- Hangs under a steel turntable and holds a drive wheel on one side, its reducer and motor on the other.
- Datum: the wheel's axle, 125 mm above the floor. The turntable's underside is 149 mm above it.
- Wheel side: the spindle's 180 mm flange seats 64 mm from the tyre's middle. Pilot 123.9 × 6, eight M8 screws on 160 mm.
- Motor side: the reducer seats 84 mm from the tyre's middle. Pilot 123.9 × 6, four M8 screws on 145 mm, which also pass the motor's flange. Both pilots must be coaxial.
- Three motor cables cross at 139 mm above the axle, within 25 mm of the middle.
- Stay 25 mm off the floor.
- Worst wheel load: 9.7 kN down, with 5.8 kN sideways at the floor.
- 80 a year.

Spindle and reducer must share one axis, yet the part is welded to a turntable, which pulls it out of true. So I cut a 25 mm S355 blank and finish it after welding. Both faces are skimmed 2.5 mm over 184 mm, leaving the 20 mm between seats, and one 124 mm bore takes both pilots.

The plate is 200 mm wide and ends 90 mm below the axle, 35 mm off the floor, with 60 mm corner radii. A notch at the top, 72 × 36 mm, passes the cables.

That notch is the weak place above the spindle, with 128 mm of width left. Sideways force and wheel load bend it most at the turntable, with 5.8 × 0.274 + 9.7 × 0.074 = 2.3 kN m, or 173 MPa; S355 holds that.

The spindle's screw heads are sunk in 8.5 mm counterbores. The reducer's M8 threads are cut in the plate. Two 9 mm holes hold the blank in its fixture.

The part in CadQuery (millimetres):

```python
"""Upright."""

import cadquery as cq
from math import cos, radians, sin

EDGE = 0.5  # lead-in chamfer of turned and bored faces
CLEARANCE = {3: 3.4, 4: 4.5, 5: 5.5, 6: 6.6, 8: 9, 10: 11, 12: 13.5, 16: 17.5, 20: 22}
THICK = 20
PAD = 25


def grid(dx, dy, x=0, y=0):
    """The corners of a rectangle about (x, y); two points if dx or dy is 0."""
    return list(dict.fromkeys((x + i * dx / 2, y + j * dy / 2) for j in (-1, 1) for i in (-1, 1)))


def ring(d, count, start=0, x=0, y=0):
    """Points spaced evenly on a bolt circle."""
    return [(x + d / 2 * cos(a), y + d / 2 * sin(a)) for a in (radians(start + k * 360 / count) for k in range(count))]


WHEEL_R = 125
UPRIGHT_W = 200
UPRIGHT_BORE = 124
UPRIGHT_SEAT, UPRIGHT_SKIM, FIXTURE_HOLES = 184, (PAD - THICK) / 2, grid(116, 0, 0, 100)  # faced on both sides, held by these holes
SPINDLE_HOLES, SPINDLE_COUNTERBORE = ring(160, 8, 22.5), (14.5, 8.5)
MOTOR_HOLES = ring(145, 4, 45)
TURNTABLE_Z = 274


def make_upright():
    """Carries the spindle on one face and the reducer and motor on the other, which is up here."""
    top, low = TURNTABLE_Z - WHEEL_R, -UPRIGHT_SEAT / 2 + 2
    plate = (
        cq.Workplane("XY")
        .center(0, (low + top) / 2)
        .rect(UPRIGHT_W, top - low)
        .extrude(PAD)
        .edges("|Z and <Y")
        .fillet(60)
    )
    # the motor's cables pass here
    notch = cq.Workplane("XY", origin=(0, top - 8, 0)).box(72, 56, PAD, centered=(True, True, False)).edges("|Z").fillet(10)
    skim = cq.Workplane("XY").circle(UPRIGHT_SEAT / 2).extrude(UPRIGHT_SKIM)
    bore = cq.Workplane("XY").circle(UPRIGHT_BORE / 2).extrude(PAD)
    plate = plate.cut(notch).cut(skim).cut(skim.translate((0, 0, PAD - UPRIGHT_SKIM))).cut(bore)
    plate = (
        plate.edges("%CIRCLE")
        .filter(lambda edge: abs(edge.radius() - UPRIGHT_BORE / 2) < 1e-6)
        .chamfer(EDGE)
    )
    return (
        plate.copyWorkplane(cq.Workplane("XY", origin=(0, 0, PAD)))
        .pushPoints(FIXTURE_HOLES)
        .hole(CLEARANCE[8])
        .pushPoints(MOTOR_HOLES)
        .hole(8)
        .copyWorkplane(cq.Workplane("XY", origin=(0, 0, PAD - UPRIGHT_SKIM)))
        .pushPoints(SPINDLE_HOLES)
        .cboreHole(CLEARANCE[8], *SPINDLE_COUNTERBORE)
    )


result = make_upright()
```
